This is the underside of the control surface on a drone's right wing. The datum is the middle of the aircraft, x forward and y left. The surface turns 25 degrees each way about a line from x = -237, y = -513 to x = -368, y = -980, and must continue the wing's section to a trailing edge at x = -297 inboard and -422 outboard. It meets an upper skin at that edge, and a 3 mm wall whose front face lies 3.5 mm behind the hinge line. A control horn 2.5 mm thick, square to the hinge, comes out through it near y = -642, between 7.3 and 24 mm behind the line. The air load is 0.25 N m about the hinge, in sun and rain. Sixty are made a year.

Weight behind a hinge invites flutter and loads the servo, so I want a thin shell: 1 mm ASA sheet, vacuum-formed and trimmed on a router. Glued to the upper skin and the front wall it makes a closed box, stiff enough in twist for 0.25 N m.

The front edge is cut 3.5 mm behind the hinge line, level with the wall's face, so the surface can swing. The two front corners have a 2 mm radius.

The horn needs a slot of 21.1 × 3.4 mm, which leaves 2.2 mm at each end and 0.45 mm at each side. Its walls lean 8.5 degrees. The skin lies on a slope of that angle while it is formed and routed, so an upright cutter makes the slot in the same setting as the outline. Through 1 mm of sheet the lean shifts the edge by only 0.15 mm, and the horn still passes.

CAD program (CadQuery, mm):

```python
"""Lower right elevon skin."""

import math
import cadquery as cq

SKIN = 1.0
PLY = 3
BOND = 0.08  # glue line
TALL = 450  # a cut that passes through the whole airframe
LOWER = -1
BOOM_Y, ROOT_Y, TIP_Y = 390, 425, 1022
ROOT_GAP = 0.4
LEADING_X, LEADING_SWEEP = 94, 29  # at the boom
THICKNESS = 0.12  # of the chord, inside the skins
WING = [  # y, trailing edge's x and z, incidence
    (0, -310, 244, 4), (60, -298, 245, 4), (100, -274, 248, 4), (145, -257, 250, 4), (200, -251, 251, 4), (280, -253, 251, 4),
    (360, -260, 251, 4), (425, -274, 251, 3.8), (624, -327, 257, 3.1), (823, -380, 263, 2.4), (1022, -433, 269, 1.7)]
POD = [  # x, height of the middle, half height, half width
    (-390, 225, 0, 0), (-362, 227, 32, 32), (-315, 233, 44, 45), (-250, 242, 55, 61), (-150, 255, 68, 82), (-50, 267, 77, 94),
    (80, 281, 83, 100), (200, 292, 83, 98), (300, 300, 74, 88), (375, 300, 57, 69), (420, 297, 35, 44), (443, 294, 0, 0)]
BLEND = 0.3  # fullness of the fillet between pod and wing
OUTER_STATIONS = [ROOT_Y + ROOT_GAP, 460, 505, 560, 624, 690, 756, 823, 890, 956, TIP_Y]
CHORD_POINTS = 40
HINGE = [(-237, 513), (-368, 980)]  # ends of the elevon's hinge line
HINGE_GAP = 3.5
HORN_Y = 646
HORN_THICK = 2.5
HORN_FOOT = (-24, -HINGE_GAP - PLY - 0.8)  # where the horn passes through the elevon's skin
ELEVON_RAMP = 8.5  # the elevon's skins lie on this slope to be formed and routed, so the horn's slot leans
SERVO_RISE = 4.5


def between(rows, x):
    """The row at x, on curves that pass through the given rows and never overshoot them."""
    k = min(max(sum(row[0] <= x for row in rows) - 1, 0), len(rows) - 2)
    step = rows[k + 1][0] - rows[k][0]
    t, row = (x - rows[k][0]) / step, []
    for i in range(1, len(rows[0])):
        rates = [(rows[j + 1][i] - rows[j][i]) / (rows[j + 1][0] - rows[j][0]) for j in (max(k - 1, 0), k, min(k + 1, len(rows) - 2))]
        p, q = (2 * a * b / (a + b) * step if a * b > 0 else 0 for a, b in zip(rates, rates[1:]))
        a, b = rows[k][i], rows[k + 1][i]
        row.append(a + p * t if t < 0 else b + q * (t - 1) if t > 1 else (1 - t) ** 2 * ((1 + 2 * t) * a + t * p) + t * t * ((3 - 2 * t) * b + (t - 1) * q))
    return row


def spaced(start, end, count):
    """Places from start to end that crowd toward both ends."""
    return [start + (end - start) * (1 - math.cos(math.pi * k / count)) / 2 for k in range(count + 1)]


def foil(u):
    """Half thickness of a NACA four-digit section of thickness 1 at the share u of its chord."""
    return 5 * (0.2969 * math.sqrt(u) - 0.126 * u - 0.3516 * u ** 2 + 0.2843 * u ** 3 - 0.1036 * u ** 4)


def chord(y):
    """Leading and trailing edge's x, the trailing edge's z and the chord's slope."""
    tail, z, incidence = between(WING, abs(y))
    nose = LEADING_X - (math.hypot(y, 8) - BOOM_Y) * math.tan(math.radians(LEADING_SWEEP))
    return nose, tail, z, math.tan(math.radians(incidence))


POD_SQUARES = [(x, z, high ** 2, wide ** 2) for x, z, high, wide in POD]


def airframe(x, y):
    """Middle height and squared half depth of the room inside the skins; the square is negative outside the plan.
    The reflexed wing and the elliptical pod flow into each other by a soft maximum of their squares."""
    nose, tail, z, slope = chord(y)
    length = nose - tail
    u = (nose - x) / length
    if u < 0:
        wing = 2.2 * THICKNESS ** 2 * length * (nose - x) - (x - nose) ** 2 / 2
    elif u > 1:
        wing = -(tail - x) ** 2 / 2
    else:
        wing = (THICKNESS * length * foil(u) * (1 - 0.35 * u * u)) ** 2
    middle, high, wide = between(POD_SQUARES, x)
    pod = high - y * y * (high / wide if wide > 1 else 0.6)
    soft, larger = BLEND * max(high, 0) + 60, max(pod, wing)
    of_pod, of_wing = math.exp((pod - larger) / soft), math.exp((wing - larger) / soft)
    square = larger + soft * math.log(of_pod + of_wing)
    camber = (0.34 - 0.42 * min(max(u, 0), 1)) * math.sqrt(max(square, 0))
    return (of_pod * middle + of_wing * (z + slope * (x - tail) + camber)) / (of_pod + of_wing), square


def middle_z(x, y):
    return airframe(x, y)[0]


def inner_z(x, y, side):
    """Height of the inside of the upper or lower skin."""
    middle, square = airframe(x, y)
    return middle + side * (math.sqrt(max(square, 0)) + BOND / 4)


def last_inside(inside, near, far):
    for _ in range(36):
        half = (near + far) / 2
        near, far = (half, far) if inside(half) else (near, half)
    return near


def inner_line(y, side):
    ends = [last_inside(lambda x: airframe(x, y)[1] > 1e-9, sum(chord(y)[:2]) / 2, far) for far in (POD[-1][0] + 20, WING[-1][1] - 60)]
    return [cq.Vector(x, y, inner_z(x, y, side)) for x in spaced(*ends, CHORD_POINTS)]


def skin_line(y, side, out):
    """Points from the leading to the trailing edge at station y, on the surface that lies out beyond the skin's inside."""
    line, beside, other = inner_line(abs(y), side), inner_line(abs(y) + 0.2, side), inner_line(abs(y), -side)
    points = []
    for k, point in enumerate(line):
        along = line[min(k + 1, CHORD_POINTS)] - (line[k - 1] if k else other[1])
        normal = along.cross(beside[k] - point).normalized() * -side
        reach = out / (normal.x ** 2 + normal.z ** 2)
        points.append(cq.Vector(point.x + normal.x * reach, y, point.z + normal.z * reach))
    return points


def spline(points):
    return cq.Edge.makeSpline(points, [points[1] - points[0], points[-1] - points[-2]], parameters=list(range(len(points))), scale=False)


def lines(*points):
    return [cq.Edge.makeLine(a, b) for a, b in zip(points, points[1:])]


def skin(ys, side):
    """The upper or lower skin. Both its edges end in a narrow land, where the two skins are bonded, and are cut upright."""
    sections = []
    for y in ys:
        inner, outer, lands = skin_line(y, side, 0), skin_line(y, side, SKIN), []
        for k, way in ((0, 1), (-1, -1)):
            lands.append(inner[k] + cq.Vector(way * max(abs(outer[k].x - inner[k].x), 0.6), 0, 0))
            outer[k] = lands[-1] + cq.Vector(0, 0, side * max(SKIN, 0.45 * abs(outer[k + way].z - inner[k].z) * (k == 0)))
        sections.append(cq.Wire.assembleEdges(
            [spline(outer), *lines(outer[-1], lands[1], inner[-1]), spline(inner[::-1]), *lines(inner[0], lands[0], outer[0])]))
    return cq.Workplane(obj=cq.Solid.makeLoft(sections))


HINGE_ENDS = [cq.Vector(x, y, middle_z(x, y)) for x, y in HINGE]
HINGE_WAY = (HINGE_ENDS[1] - HINGE_ENDS[0]).normalized()
HINGE_AHEAD = cq.Vector(HINGE_WAY.y, -HINGE_WAY.x, 0).normalized()


def on_hinge(y, ahead=0):
    """The point at station y on a line so far ahead of the hinge line."""
    start = HINGE_ENDS[0] + HINGE_AHEAD * ahead
    return start + HINGE_WAY * ((y - start.y) / HINGE_WAY.y)


HORN = cq.Plane(on_hinge(HORN_Y), HINGE_AHEAD, HINGE_WAY).rotated((0, 0, -SERVO_RISE))


def by_horn(ahead, down, out):
    return HORN.toWorldCoords((ahead, down, out))


def plan(point):
    return point.x, point.y


def elevon_block(ahead):
    """The room behind a line so far ahead of the hinge line, between the elevon's ends."""
    inner, outer = on_hinge(HINGE[0][1], ahead), on_hinge(HINGE[1][1], ahead)
    return (
        cq.Workplane("XY")
        .polyline([plan(inner), plan(outer), (outer.x - 100, outer.y), (inner.x - 100, inner.y)])
        .close()
        .extrude(TALL)
        .edges("|Z")
        .fillet(2)
    )


def horn_slot():
    x, y = plan(by_horn(sum(HORN_FOOT) / 2, 4, 0))
    plane = cq.Plane((x, y, inner_z(x, y, LOWER) - SKIN / 2), HINGE_AHEAD, (0, 0, 1)).rotated((-ELEVON_RAMP, 0, 0))
    return (
        cq.Workplane(plane)
        .slot2D(HORN_FOOT[1] - HORN_FOOT[0] + 4.4, HORN_THICK + 0.9)
        .extrude(6, both=True)
    )


part = skin(OUTER_STATIONS, LOWER).intersect(elevon_block(-HINGE_GAP)).cut(horn_slot())

result = part.mirror("XZ")
```
